Three hydraulic cylinder joints on an outdoor glass-lifting machine turn on this part, 600 of which are needed a year. In each, two steel plates with 30 mm holes hold a bushed cylinder eye, and the plates' outer faces, the datum, are 120 mm apart; the hardest case has plates 15 mm thick and an eye 35 mm wide in the middle, loaded with 56 kN, and one plate has an M6 thread 22 mm from the axis. The joint swings slowly under load, the part must not turn in the plates or clamp them together, and a dealer must be able to draw it out to one side with hand tools.

Bending decides the material. Half the load, 28 kN, acts at 44 mm between the middle of a plate and the middle of half the eye, so the moment is 1.23 kN m. On 29.9 mm that is 468 MPa. Plain structural steel would yield, so I use 42CrMo4, which reaches about 650 MPa when quenched and tempered. The pin is turned, ground and hard chromed, for the bushes and against rust.

A 56 mm head, 5 mm thick, is turned in one piece with the shank. A 6.6 mm hole in it takes a screw into the plate's M6 thread and stops rotation.

The far end has an M12 thread, 25 mm deep, for a bolt and a large washer. The shank is 120.7 mm long, so the washer tightens against the pin and leaves the plates 0.7 mm of play. A chamfered nose helps it through the plates and the eye.

The model, in CadQuery:

```python
"""Middle pin."""

import math
import cadquery as cq

THREAD = {5: (0.8, 4.2), 6: (1, 5), 8: (1.25, 6.8), 10: (1.5, 8.5), 12: (1.75, 10.2), 16: (2, 14), 20: (1.5, 18.5), 24: (2, 22)}
PIN_D, PIN_PLAY, PIN_HEAD_D, PIN_HEAD_T, PIN_END_PLAY, PIN_TAP = 30, 0.1, 56, 5, 0.7, 25  # pin holes are drilled in line after welding
PIN_LOCK_R = 22
SPINE_IN, KEEL_T = 50, 10
SPINE_OUT = SPINE_IN + KEEL_T


def tan(degrees):
    return math.tan(math.radians(degrees))


def spun(*corners):
    """A section (radius, z) revolved about z."""
    return cq.Workplane("XZ").polyline(corners).close().revolve(360, (0, 0), (0, 1))


def tapped(d, depth):
    """A blind tapped hole, drilled three pitches deeper."""
    pitch, core = THREAD[d]
    drill = depth + 3 * pitch
    return spun((0, 0), (d / 2, 0), (d / 2, depth), (core / 2, depth), (core / 2, drill), (0, drill + core / 2 / tan(59)))


grip = 2 * SPINE_OUT

r, head, length = (PIN_D - PIN_PLAY) / 2, PIN_HEAD_D / 2, grip + PIN_END_PLAY
result = (
    spun((0, -length), (r - 1, -length), (r, 2 - length), (r, 0), (head, 0), (head, PIN_HEAD_T - 1), (head - 1, PIN_HEAD_T), (0, PIN_HEAD_T))
    .cut(tapped(12, PIN_TAP).translate((0, 0, -length)))
    .cut(cq.Workplane("XY").center(PIN_LOCK_R, 0).circle(6.6 / 2).extrude(PIN_HEAD_T))
)
```
